Top longitudinal member of a tracked pod's inner side frame. One design must serve both sides of the robot; 600 a year.

Measure y rearward from the robot's front and z down from the deck.

- A 3 mm end plate covers the front, its face at y = 0. The rear end meets a wall at y = 1,540.
- Three posts, 25 x 100 mm, are welded below at y = 275, 765 and 1,255. Their side faces are flush with the beam's.
- A box floor is welded on top, and cross ties to the track side.
- A fender flange on the side away from the track takes 4 mm rivets at y = 90 and 250, z = 25.
- On the right side a lamp cable passes vertically at y = 345, in a bush for a 10 mm hole.

At peak drive forward, the rear strand of the drive chain pulls the motor down with 3,800 N, behind the motor's axis. The motor's mount on the floor above so loads the beam behind the last post: a net 850 N downward at y = 1,312.5 and 3,650 N at y = 1,460.5.

The rear overhang settles the section. The last post ends at y = 1,305, so the moment there is 850 x 7.5 + 3,650 x 155.5 = 574,000 N mm. A 50 x 25 x 2 mm S235 tube, standing upright, has a section modulus of 3,440 mm³ with its rounded corners and sees 167 MPa, below its yield point of 235 MPa. Its 25 mm width is flush with the posts, so the side welds fill the grooves along its 3 mm corner radii.

Tube also needs little work: saw to 1,537 mm and drill in a jig. Two 4.2 mm holes in one side wall take the fender's rivets. A 10 mm hole through top and bottom passes the lamp cable inside the beam, 15 mm behind the first post.

Every hole lies on a centreline, so the same piece, rolled half a turn about its length, fits the other side. There the cable hole stays unused.

The model, in FreeCAD:

```python
"""Inner beam.

It lies along z, from its sawn front end at the brief's y = 3. x points away from the track, y is upright,
and both start from the middle of the section, 25 below the deck.
"""

import FreeCAD as App
import Part
from FreeCAD import Vector

LEFT, RIGHT = 1, -1
RIVET_HOLE = {4: 4.2, 4.8: 5}
BRACKET = 3
LENGTH = 1540
BEAM_W, BEAM_H, BEAM_WALL = 25, 50, 2
FENDER_RIVETS = {LEFT: (90, 250, 320, 400, 500), RIGHT: (90, 250)}
LAMP_WAY_Y, LAMP_WAY_D = 345, 10  # the lamps' wires go down through the inner beam, beside the belt


def drills(normal, spots, d, depth):
    """Round holes through what lies within depth of the plane."""
    return [Part.makeCylinder(d / 2, 2 * depth, spot - normal * depth, normal) for spot in spots]


def rounded_bar(w, h, r, length):
    bar = Part.makeBox(w, h, length, Vector(-w / 2, -h / 2, 0))
    corners = [e for e in bar.Edges if abs(e.CenterOfMass.z - length / 2) < 0.001]
    return bar.makeFillet(r, corners)


def box_tube(w, h, wall, length):
    outer = rounded_bar(w, h, 1.5 * wall, length)
    inner = rounded_bar(w - 2 * wall, h - 2 * wall, wall / 2, length)
    return outer.cut(inner)


beam = box_tube(BEAM_W, BEAM_H, BEAM_WALL, LENGTH - BRACKET)
rivet_spots = [Vector(BEAM_W / 2, 0, y - BRACKET) for y in FENDER_RIVETS[RIGHT]]
beam = beam.cut(drills(Vector(1, 0, 0), rivet_spots, RIVET_HOLE[4], 4))
beam = beam.cut(drills(Vector(0, -1, 0), [Vector(0, 0, LAMP_WAY_Y - BRACKET)], LAMP_WAY_D, BEAM_H))

result = beam
Part.show(result)
```
